In a servo motor's optical encoder, this part carries the lamp and the circuit board on either side of a turning glass disc. It stands on an aluminium face (height 0) that has a 19.97 mm pilot, 1.5 mm high, M2.5 threads at radius 18 at 0 and 180 degrees, and a 2.05 mm hole 15 mm below the axis. The disc, 32 mm across, turns at 8 to 9 mm. The board's front face belongs at 10.8 ± 0.08 mm; it is 46 mm round and 1.6 thick, with a flat 18.4 mm above the axis for the harness, screw holes at radius 19.8 (30, 150, 270 degrees) and 1.55 mm holes at radius 20.4 (210, 340). The lamp, with a 5.4 mm flange and 4.6 mm high, shines rearward at radius 13.8 and 315 degrees; its two legs, 2.54 mm apart, run outward and up to the board at radius 18.5. The motor gets hot, and 30,000 are needed yearly.

The board's height sets the sensor's distance from the disc, and nothing corrects it later, so the material must hold its size when hot: PPS with 40 per cent glass. One moulded tray joins all the places that have to agree.

It has a 1.5 mm floor and wall in the board's own outline. A 20.02 mm bore centres it on the pilot, and a peg underneath clocks it. Three posts of 4.8 mm reach up to the board; they stand 1.4 mm outside the disc's rim and have slightly tapered holes, 7 mm deep, for 2.2 mm tapping screws. Two separate 1.5 mm pegs place the board, because screws in clearance holes would let the sensor wander off the track.

The lamp drops into a round socket with its seat at 2.8 mm, so its lens ends 0.6 mm short of the disc. The socket is open outward, where the legs pass under the disc. The mould parts at the mounting face, and everything above it draws one way.

CAD program (CadQuery, mm):

```python
"""Encoder base."""

import math
import cadquery as cq

DRAFT = 1
CLEAR = {2: 2.4, 2.5: 2.9, 3: 3.4}
BOARD_T = 1.6
BASE_D, BASE_FLAT, BASE_WALL, BASE_BORE, BASE_H = 46, 18.4, 1.5, 20.02, 10.8
BASE_SCREW_R, BASE_SCREW_ANGLES = 18, (0, 180)
BASE_PEG = (0, -15)
BASE_PEG_D = 2
POST_R, POST_D, POST_HOLE, POST_DEPTH, POST_ANGLES = 19.8, 4.8, 1.8, 7, (30, 150, 270)
BOARD_PEG_R = 20.4
BOARD_PEG_D = 1.5
BOARD_PEG_ANGLES = (210, 340)
TRACK_R = 13.8
LAMP_ANGLE = 315
LAMP_SEAT = 2.8
LAMP_PITCH = 2.54
LAMP_FLANGE = 5.4
CAP_DRAFT = 0.7


def polar(r, angle):
    return r * math.cos(math.radians(angle)), r * math.sin(math.radians(angle))


def peg(d, length):
    """A peg with a chamfered end, from z = 0 along the sign of its length."""
    shoulder = length - math.copysign(0.5, length)
    return (
        cq.Workplane("XZ")
        .polyline([(0, 0), (d / 2, 0), (d / 2, shoulder), ((d - 0.5) / 2, length), (0, length)])
        .close()
        .revolve(360, (0, 0), (0, 1))
    )


def flatted(d, flat, z=0):
    """A circle with a flat on top."""
    x = math.sqrt((d / 2) ** 2 - flat**2)
    return (
        cq.Workplane("XY", origin=(0, 0, z))
        .moveTo(-x, flat)
        .threePointArc((0, -d / 2), (x, flat))
        .close()
    )


lamp = cq.Workplane(
    cq.Plane(
        origin=(*polar(TRACK_R, LAMP_ANGLE), 0),
        xDir=(*polar(1, LAMP_ANGLE), 0),
        normal=(0, 0, 1),
    )
)
posts = [polar(POST_R, a) for a in POST_ANGLES]
board_pegs = [polar(BOARD_PEG_R, a) for a in BOARD_PEG_ANGLES]
board_peg, base_peg = peg(BOARD_PEG_D, BOARD_T + 0.5), peg(BASE_PEG_D, -2.5)

part = flatted(BASE_D, BASE_FLAT).extrude(BASE_H, taper=CAP_DRAFT)
part = part.cut(
    flatted(BASE_D - 2 * BASE_WALL, BASE_FLAT - BASE_WALL, BASE_H)
    .extrude(BASE_WALL - BASE_H, taper=CAP_DRAFT)
)
floor = cq.Workplane("XY", origin=(0, 0, BASE_WALL))
part = part.union(
    floor.pushPoints(posts).circle(POST_D / 2).extrude(BASE_H - BASE_WALL, taper=CAP_DRAFT)
)
part = part.union(
    floor.pushPoints(board_pegs).circle(BOARD_PEG_D).extrude(BASE_H - BASE_WALL, taper=CAP_DRAFT)
)
part = part.faces("|Z").faces("<Z[-2]").edges().fillet(0.5)
for x, y in posts:
    hole = cq.Solid.makeCone(
        POST_HOLE / 2 - 0.07, POST_HOLE / 2, POST_DEPTH, pnt=cq.Vector(x, y, BASE_H - POST_DEPTH)
    )
    part = part.cut(cq.Workplane(obj=hole))

# Two pegs place the board with its sensor over the track, and one clocks the base on its pilot
for x, y in board_pegs:
    part = part.union(board_peg.translate((x, y, BASE_H)))
part = part.union(base_peg.translate((*BASE_PEG, 0)))

# The lamp's socket is open outward for its leads
part = part.union(
    lamp.workplane(offset=BASE_WALL).circle(LAMP_FLANGE / 2 + 1).extrude(3, taper=DRAFT)
)
part = part.cut(
    lamp.workplane(offset=LAMP_SEAT).circle(LAMP_FLANGE / 2 + 0.05).extrude(3, taper=-DRAFT)
)
part = part.cut(
    lamp.workplane(offset=BASE_WALL)
    .center(1.75, 0)
    .rect(4.5, LAMP_PITCH + 0.7)
    .extrude(4, taper=-DRAFT)
)
part = part.cut(
    cq.Workplane("XY")
    .circle(BASE_BORE / 2)
    .pushPoints([polar(BASE_SCREW_R, a) for a in BASE_SCREW_ANGLES])
    .circle(CLEAR[2.5] / 2)
    .extrude(BASE_WALL)
)

result = part
```
